Design the shaft that takes torque from a worm reducer to the pinion tilting a welding positioner's table. From the reducer's middle, its hollow shaft reaches 85 mm each way, with a 45 mm bore, 70 mm outside and a keyway for a 14 x 9 key. A 55 x 100 x 31 roller bearing sits from 98 to 129 mm, and a 60 mm wide pinion, bore 50 H7 with two opposite keyways 14 wide, from 137 to 197 mm. Normal torque is 1,240 N m with 20 kN on the teeth; a jam brings 2,040 N m and 33 kN. The shaft, with bearing and pinion already on it, must slide into the reducer from the pinion's side. 150 a year.

A jam sets the steel. At the mouth of the hollow shaft, 45 mm across, the worst bending is 33 x 53.5 / 113.5 x 85 = 1.32 kN m, or 148 MPa, with 114 MPa of torsion; the keyseat, which ends 5 mm further in, raises both. I choose 42CrMo4, turned, keyseated and ground.

The diameters follow the order of fitting. The 45 mm end slides in the reducer. A 54 mm neck stops against the hollow shaft, and lets the bearing pass on to its 55 mm journal. A 64 mm collar, 8 mm wide, stops the bearing on one side and the pinion on the other.

The shoulders at 85, 129 and 137 mm each have a 1 mm radius in their inside corner. A grinding wheel can't leave a sharp one, and at the first shoulder it would raise the stress further, just where it is highest. The bearing's own rounding clears the radius; I ask the reducer's maker and the pinion's designer for a 1.5 mm chamfer on their bores where they meet the shoulders.

The pinion's seat is 0.07 mm oversize for a shrink fit, with two keyseats as back-up. They run out through the shaft's end. Both ends stop 2 mm short of the hubs, so washers on M16 screws clamp hub and pinion, not the shaft.

The part in FreeCAD (millimetres):

```python
"""Tilt shaft. The steady bearing is pressed against one side of its collar, the pinion shrunk against the other."""

import FreeCAD as App
import Part
from FreeCAD import Vector

PLAY = 0.02  # off the diameter of a shaft that slides into its seat
GRIP = 0.03  # on the diameter of a bearing ring that is pressed home
SHRINK_FIT = 0.07  # on the diameter of a pinion's seat, H7/u6
SKIM = 1
PINION_W = 60
BOX_130_BORE, BOX_130_HUB_L = 45, 170
KEY_W = 14
KEY_H = 9
KEY_SINK = 5.5
LONG_KEY, SHORT_KEY, SHAFT_THREAD, SHAFT_THREAD_L = 160, 56, 16, 28
PINION_BORE, KEY_ANGLES = 50, (0, 180)  # shrunk on at 200 C, a pinion grips with 1.8 kN m at least; two keys back that up
SHAFT_SHORT = 2
TILT_Y = -271
STEADY_BEARING = (55, 100, 31)  # beside the tilt pinion; it bears 30 kN of its static 125
COLLAR_D = 64
COLLAR_L = 8
CORNER_R = 1  # in the shoulders' inside corners; the bores of hollow shaft and pinion clear it with a 1.5 chamfer
CRADLE_Y = 425
SECTOR_T = 30
SECTOR_Y = 2 * SKIM - CRADLE_Y - SECTOR_T / 2
PITCH = {3: 0.5, 4: 0.7, 5: 0.8, 6: 1, 8: 1.25, 10: 1.5, 12: 1.75, 14: 2, 16: 2, 20: 2.5}


def turned(corners):
    """Revolves a half section (radius, height), rounded where a corner is (radius, height, rounding)."""
    points = [Vector(corner[0], 0, corner[1]) for corner in corners]
    face = Part.Face(Part.makePolygon(points + points[:1]))
    shape = face.revolve(Vector(0, 0, 0), Vector(0, 0, 1), 360)
    for point, corner in zip(points, corners):
        if len(corner) == 3:
            rings = [edge for edge in shape.Edges if len(edge.Vertexes) == 1 and (edge.Vertexes[0].Point - point).Length < 1e-6]
            shape = shape.makeFillet(corner[2], rings)
    return shape


def key_seat(floor, middle, length):
    """Round-ended cutter along the shaft, from its floor at x outwards; middle is its height."""
    r = KEY_W / 2
    low, high = middle - length / 2 + r, middle + length / 2 - r
    a, b = Vector(floor, -r, low), Vector(floor, r, low)
    c, d = Vector(floor, r, high), Vector(floor, -r, high)
    wire = Part.Wire([
        Part.Arc(a, Vector(floor, 0, low - r), b).toShape(),
        Part.LineSegment(b, c).toShape(),
        Part.Arc(c, Vector(floor, 0, high + r), d).toShape(),
        Part.LineSegment(d, a).toShape(),
    ])
    return Part.Face(wire).extrude(Vector(KEY_H, 0, 0))


def tap(shape, place, inward, d, depth):
    """Blind threads, drilled three pitches deeper."""
    shape = shape.cut(Part.makeCylinder(d / 2, depth, place, inward))
    return shape.cut(Part.makeCylinder(round(d - PITCH[d], 1) / 2, depth + 3 * PITCH[d], place, inward))


TILT_PINION_FROM = TILT_Y - SECTOR_Y - PINION_W / 2  # from the reducer's middle, which is the origin
STEADY_TO = TILT_PINION_FROM - COLLAR_L
STEADY_FROM = STEADY_TO - STEADY_BEARING[2]
SHORT_KEY_AT = PINION_W - SHORT_KEY / 2
OPEN_SEAT_AT, OPEN_SEAT_L = SHORT_KEY_AT + KEY_W / 2, SHORT_KEY + KEY_W  # its seat runs out of the shaft's end, where the washer keeps it in


def pinion_shaft(middle, pinion_from):
    """Keyed shaft 45 in the box's hollow shaft, and the pinion's seat; middle is the half section between them"""
    r, seat, hub = (BOX_130_BORE - PLAY) / 2, (PINION_BORE + SHRINK_FIT) / 2, BOX_130_HUB_L / 2
    start, end = SHAFT_SHORT - hub, pinion_from + PINION_W - SHAFT_SHORT
    shaft = turned([(0, start), (r - 1, start), (r, start + 1), (r, hub, CORNER_R), *middle, (seat, pinion_from, CORNER_R), (seat, end - 2), (seat - 1, end), (0, end)])
    shaft = shaft.cut(key_seat(BOX_130_BORE / 2 - KEY_SINK, 0, LONG_KEY))
    open_seat = key_seat(PINION_BORE / 2 - KEY_SINK, pinion_from + OPEN_SEAT_AT, OPEN_SEAT_L)
    for angle in KEY_ANGLES:
        shaft = shaft.cut(open_seat.rotated(Vector(0, 0, 0), Vector(0, 0, 1), angle))
    shaft = tap(shaft, Vector(0, 0, end), Vector(0, 0, -1), SHAFT_THREAD, SHAFT_THREAD_L)
    shaft = tap(shaft, Vector(0, 0, start), Vector(0, 0, 1), SHAFT_THREAD, SHAFT_THREAD_L)
    return shaft


neck, journal, collar = STEADY_BEARING[0] / 2 - 0.5, (STEADY_BEARING[0] + GRIP) / 2, COLLAR_D / 2

result = pinion_shaft([(neck, BOX_130_HUB_L / 2), (neck, STEADY_FROM - 3), (journal, STEADY_FROM), (journal, STEADY_TO, CORNER_R),
                       (collar, STEADY_TO), (collar, TILT_PINION_FROM)], TILT_PINION_FROM)
Part.show(result)
```
